An air cylinder hangs by its rear clevis from a hub and turns a sheet gripper; this is the pin between them, and it carries 4.7 kN while the cylinder rocks through about 5 degrees. Measured from the middle, the clevis's ears reach from 30 to 55 mm on each side with 20 mm bores, and in the hub two bronze bushes of 20 mm bore lie from 9.5 to 29.5 mm. The clevis is cast aluminium and must not be squeezed, the pin has to come out for service from either side, and 40 are made a year.

Bending and wear decide this pin. Each side carries 2.36 kN, and from the bush's middle to the ear's it is 23 mm, so the pin bends with 54 N m. At 19.95 mm across that is 70 MPa, which is little. The bronze presses with 2,360 / (20 x 20) = 6 MPa.

The surface matters more, because the pin rocks on the same few degrees for years. So it is turned from 42CrMo4, induction-hardened and ground. The 0.05 mm of play lets it slide in by hand.

It is 111 mm long, 1 mm more than the clevis is wide. Washers screwed to its ends therefore seat on the pin and not on the ears, and the clevis keeps its shape however tight the screws are. Each end has an M10 thread 23 mm deep. Both ends are alike, so the pin can be drawn out either way. Chamfers of 1 mm lead it through the bushes.

The part in CadQuery (millimetres):

```python
"""Clevis pin."""

import cadquery as cq

PITCH = {4: 0.7, 5: 0.8, 6: 1, 8: 1.25, 10: 1.5, 12: 1.75, 16: 2}
TAP_DRILL = {4: 3.3, 5: 4.2, 6: 5, 8: 6.8, 10: 8.5, 12: 10.2, 16: 14}
RUNNING = 0.05
END_PLAY = 0.5  # at each end of a plain pivot
LEAD_IN = 1
PIN_THREAD = 23
CLEVIS_PIN_D = 20
CLEVIS_W = 110


def tapped_hole(body, face, size, depth):
    """A blind metric thread, with its tapping hole three pitches deeper."""
    return (
        body.faces(face)
        .workplane(origin=(0, 0, 0))
        .cboreHole(TAP_DRILL[size], size, depth, depth + 3 * PITCH[size])
    )


def tapped_rod(diameter, length):
    """A pin or spacer with an M10 thread in each end."""
    part = (
        cq.Workplane("XY")
        .circle(diameter / 2)
        .extrude(length / 2, both=True)
        .faces("<Z or >Z")
        .edges("%CIRCLE")
        .chamfer(LEAD_IN)
    )
    for face in (">Z", "<Z"):
        part = tapped_hole(part, face, 10, PIN_THREAD)
    return part


bore = CLEVIS_PIN_D
fork = CLEVIS_W

result = tapped_rod(bore - RUNNING, fork + 2 * END_PLAY)
```
